Two of the four rotors on a 49 g toy quadcopter turn anticlockwise seen from above, and each must lift 18 g at 34,500 rpm on no more than 0.9 mN m. It is driven directly by a motor shaft 0.8 mm in diameter that stands 5 mm above the motor; a cap covers the first 0.8 mm of it, and a pry fork must get in above the cap to take the propeller off. Around it is a guard ring with a bore of 45.6 mm, reaching from 1.4 mm below the motor's top to 6.6 mm above, within which the blades have to stay; they will hit walls and fingers, and 300,000 are needed a year.

Blades that strike things should bend, so the propeller is moulded in polypropylene. At 42 mm it clears the ring by about 1.9 mm.

Two blades with a pitch of 23 mm, up to 8.4 mm wide, should give the 18 g; that estimate is to be tested. The blades are 0.9 mm thick in the middle and 0.55 mm at the edges, so that the plastic fills them. Each weighs about 0.09 g with its centre 12 mm out. At 3,613 rad/s it pulls with 14 N, or about 7 MPa at the root.

The 3.8 mm hub starts 1 mm above the cap, which leaves room for the fork. Its bore is 0.75 ±0.03 mm and 3.2 mm deep, so even the widest grips the shaft, and a cone leads the shaft in. The mould's parting follows the twist of the blades, and the gate on the hub's axis fills both alike.

The part in CadQuery (millimetres):

```python
"""Propeller CCW, turning about the z axis. z = 0 is the ground under the quadcopter's feet, 19.4 mm below the motor's top."""

import math
import cadquery as cq

DRAFT = 1
CAP_T = 0.8
MOTOR_L = 16
SHAFT_L = 5
MOTOR_Z = 3.4
MOTOR_TOP = MOTOR_Z + MOTOR_L
HUB_D, HUB_Z1, BLADE_Z = 3.8, 28, 23.8
HUB_Z0 = MOTOR_TOP + CAP_T + 1       # a pry fork goes in between cap and hub
HUB_BORE, HUB_LEAD_IN, HUB_BORE_DEPTH = 0.75, 0.6, MOTOR_TOP + SHAFT_L - HUB_Z0      # pressed on until the shaft bottoms
BLADE = [(1.2, 2.4, 12), (3, 3, 22), (5, 4.4, 24), (7, 6, 23), (9, 7.3, 21), (11, 8.1, 18), (13, 8.4, 16), (15, 8.2, 14),
         (17, 7.4, 12), (18.5, 6.3, 11), (19.7, 4.8, 10.5), (20.5, 3.2, 10), (20.9, 1.6, 10)]   # radius, width, angle: a pitch of about 23 mm from radius 9 outward, less toward the hub
BLADE_T, BLADE_EDGE = 0.9, 0.55      # thick enough for PP to fill


def lean(height, angle=DRAFT):
    """The height times the angle's tangent: here, how far a blade's edge lies above or below its middle, from half its width."""
    return height * math.tan(math.radians(angle))


def chord(radius, width, angle, hand):
    """The middles of a blade section's two edges; the leading edge is the higher."""
    return [cq.Vector(radius, sy * width / 2, BLADE_Z + hand * sy * lean(width / 2, angle)) for sy in (-1, 1)]


def propeller(hand):
    edge, sections = cq.Vector(0, 0, BLADE_EDGE / 2), []
    for radius, width, angle in BLADE:
        a, b = chord(radius, width, angle, hand)
        rise = BLADE_T / math.cos(math.radians(angle)) - BLADE_EDGE / 2 if width > 2 else BLADE_T / 2
        crown = (a + b) * 0.5 + cq.Vector(0, 0, rise)
        sections.append(cq.Wire.assembleEdges([
            cq.Edge.makeLine(a + edge, a - edge),
            cq.Edge.makeLine(a - edge, b - edge),
            cq.Edge.makeLine(b - edge, b + edge),
            cq.Edge.makeSpline([b + edge, crown, a + edge]),
        ]))
    blade = cq.Workplane(obj=cq.Solid.makeLoft(sections))

    r = HUB_D / 2
    section = (
        cq.Sketch()
        .polygon([(0, HUB_Z0), (r - 0.4, HUB_Z0), (r, BLADE_Z - 1), (r, BLADE_Z + 1), (r - 0.05, HUB_Z1), (0, HUB_Z1), (0, HUB_Z0)])
        .vertices(cq.NearestToPointSelector((r - 0.05, HUB_Z1, 0)))
        .fillet(1.5)
    )
    hub = cq.Workplane("XZ").placeSketch(section).revolve(360, (0, 0, 0), (0, 1, 0))
    bore = (
        cq.Workplane("XZ", origin=(0, 0, HUB_Z0))
        .polyline([(0, 0), (HUB_BORE / 2 + 0.3, 0), (HUB_BORE / 2, HUB_LEAD_IN), (HUB_BORE / 2, HUB_BORE_DEPTH), (0, HUB_BORE_DEPTH)])
        .close()
        .revolve(360, (0, 0, 0), (0, 1, 0))
    )
    return hub.union(blade).union(blade.rotate((0, 0, 0), (0, 0, 1), 180)).cut(bore)


result = propeller(1)
```
